This part joins a lead screw's nut to the sliding rod that it drives. One per machine, 50 a year.

Datum: screw axis, along x; y rearward, z up; x 0 at the part's middle.

- Nut: body 16 across, 19 long; flange on the -x side with M3 screws at z ±12.5.
- Rod: flat rear face at y -2.55, 29 high, centred at z -36.5. M4 threads at (x -4.5, z -27.5) and (4.5, -45.5). Two 4 mm dowels, 6 proud, at (4.5, -27.5) and (-4.5, -45.5).
- Drive force 360 N, peak 395 N, either way.
- Travel 56, between supports 98 apart. At each end an M4 stop screw at y 15, z 0 must meet the part.
- A fixed plate lies at y -21.9.

The nut pulls 36.5 above the rod, so the joint has to take a moment as well as the thrust: 395 x 36.5 = 14.4 N m at peak. Screws in clearance holes could slip under it. The two dowels, 20.1 apart, take the moment as about 720 N each, and the screws only clamp. Each dowel also takes half the thrust, which brings the upper one to about 900 N at peak: 37 MPa on the 6 mm that stands in the foot, which 6061-T6 bears easily.

The part is milled from 19.05 plate in 6061-T6, as one outline with holes from two sides. That thickness matches the nut's body.

The foot is 10 thick and lies on the rod's rear face. Across its upper pair of holes, the bending stress is under 30 MPa. The upper block surrounds the nut's 16.5 hole with at least 4.7 of metal. It reaches back to y 20 so that its sides meet the stop screws at y 15. Its lower edge, at z -17, clears the top of the rod's flat by 5.

The nut's M3 threads are 9 deep from the -x side.

CAD program (CadQuery, mm):

```python
"""Nut carriage."""

from math import radians, tan
import cadquery as cq

SIDES = (-1, 1)
PLATE_6 = 6.35
PLATE_19 = 19.05
DOWEL = 4
DOWEL_FREE = DOWEL + 0.03
PITCH = {3: 0.5, 4: 0.7, 5: 0.8, 8: 1, 10: 1.5}  # M8 is fine
CLEAR = {3: 3.4, 4: 4.5, 5: 5.5}
FACE = 406
FACE_BACK = FACE + PLATE_6
DATUM = 140
KEY_Z = DATUM + 166.5
CHEEK_D = 25.4
MECH_FRONT = FACE_BACK + CHEEK_D
MECH_BACK = MECH_FRONT + PLATE_6
ROD_DROP = 28
ROD_Z = KEY_Z - ROD_DROP
KEY_BLOCK_H = 13
ROD_Y = MECH_BACK + KEY_BLOCK_H
ROD_BACK = ROD_Y + PLATE_6
ROD_PAD = (110, 29)
KEY_SCREW_Y = 466
KEY_SCREW_Z = 315
KEY_NUT_D = 16
KEY_NUT_SCREW_Z = 12.5
NUT_CARRIAGE_FOOT = 10
NUT_CARRIAGE_SCREWS = [(s * 4.5, s * 9) for s in SIDES]  # on the rod: across, and down
ROD_DOWELS = [(-x, down) for x, down in NUT_CARRIAGE_SCREWS]  # these take the nut's thrust and its moment, 14.4 N m at peak
KEY_NUT_BORE = KEY_NUT_D + 0.5
NUT_CARRIAGE_FRONT, NUT_CARRIAGE_BACK, NUT_CARRIAGE_TOP, NUT_CARRIAGE_NECK = -13, 20, 18, -17  # from the screw's axis


def tapped(m, depth):
    """A blind thread along +x from the origin; the tap drill goes three pitches deeper."""
    r = (m - PITCH[m]) / 2
    end = depth + 3 * PITCH[m]
    return (
        cq.Workplane("XY")
        .polyline([(0, 0), (0, m / 2), (depth, m / 2), (depth, r), (end, r), (end + r / tan(radians(59)), 0)])
        .close()
        .revolve(360, (0, 0, 0), (1, 0, 0))
    )


# Origin: its middle on the key screw's axis. Its foot lies on the back of the rod
seat, rod = ROD_BACK - KEY_SCREW_Y, ROD_Z - KEY_SCREW_Z
pad = seat + NUT_CARRIAGE_FOOT
foot, neck, top, front, back = rod - ROD_PAD[1] / 2, NUT_CARRIAGE_NECK, NUT_CARRIAGE_TOP, NUT_CARRIAGE_FRONT, NUT_CARRIAGE_BACK

# corners (y, z, radius)
side = [(seat, foot, 0), (pad, foot, 2), (pad, neck, 5), (back, neck, 2), (back, top, 4), (front, top, 4), (front, neck, 2), (seat, neck, 5)]
carriage = (
    cq.Workplane("YZ")
    .polyline([(y, z) for y, z, _ in side])
    .close()
    .extrude(PLATE_19 / 2, both=True)
)
for y, z, radius in side:
    if radius:
        carriage = carriage.edges(cq.selectors.NearestToPointSelector((0, y, z))).fillet(radius)

carriage = carriage.cut(cq.Workplane("YZ").circle(KEY_NUT_BORE / 2).extrude(PLATE_19 / 2, both=True))
for s in SIDES:
    carriage = carriage.cut(tapped(3, 9).translate((-PLATE_19 / 2, 0, s * KEY_NUT_SCREW_Z)))
for d, places in ((CLEAR[4], NUT_CARRIAGE_SCREWS), (DOWEL_FREE, ROD_DOWELS)):
    carriage = carriage.cut(
        cq.Workplane("XZ", origin=(0, pad, rod))
        .pushPoints([(x, -down) for x, down in places])
        .circle(d / 2)
        .extrude(NUT_CARRIAGE_FOOT)
    )

result = carriage
```
